- Lets a technician pull a small relief valve open by hand, to see that it moves.
- It fits the valve's stem, which has a 3.9 mm shoulder and then a 6 mm long M3 end: a 1.6 mm undercut, 2.3 mm across, and 4.4 mm of thread.
- With the valve shut, the shoulder stands 1 mm outside the valve's cap.
- Four vent holes in the cap surround the stem. Their nearest edges are 6.5 mm from its axis and must stay open.
- Pull: up to 5 N against the spring.
- Clean-room air; wiped with solvent.
- Yearly need: 300.

With only 5 N to pull, size is settled by fingers and by the vents. At 9 mm across, the knob stays 2 mm inside the nearest edge of the vent holes, so it doesn't cover them.

It is 6 mm long, the length of the stem's M3 end, so the stem ends flush and nothing sharp stands out. An M3 hole runs right through, which is easy to tap, and the knob tightens against the stem's shoulder. That leaves the 1 mm gap to the cap, and the valve can close fully.

I turn it from 304 bar, which needs no coating to stand solvent. Both rims have a 0.5 mm chamfer for the fingers.

The part in OpenSCAD (millimetres):

```openscad
// Relief knob.

$fn = 96;

KNOB_D = 9;
KNOB_H = 6;
BORE_D = 3;
BEVEL = 0.5;
eps = 0.01;

// Upright disc with both rims chamfered
module beveled_disc(d, h, size) {
    rotate_extrude()
        polygon([
            [0, 0],
            [d / 2 - size, 0],
            [d / 2, size],
            [d / 2, h - size],
            [d / 2 - size, h],
            [0, h]
        ]);
}

difference() {
    beveled_disc(KNOB_D, KNOB_H, BEVEL);
    translate([0, 0, -eps])
        cylinder(d = BORE_D, h = KNOB_H + 2 * eps);
}
```
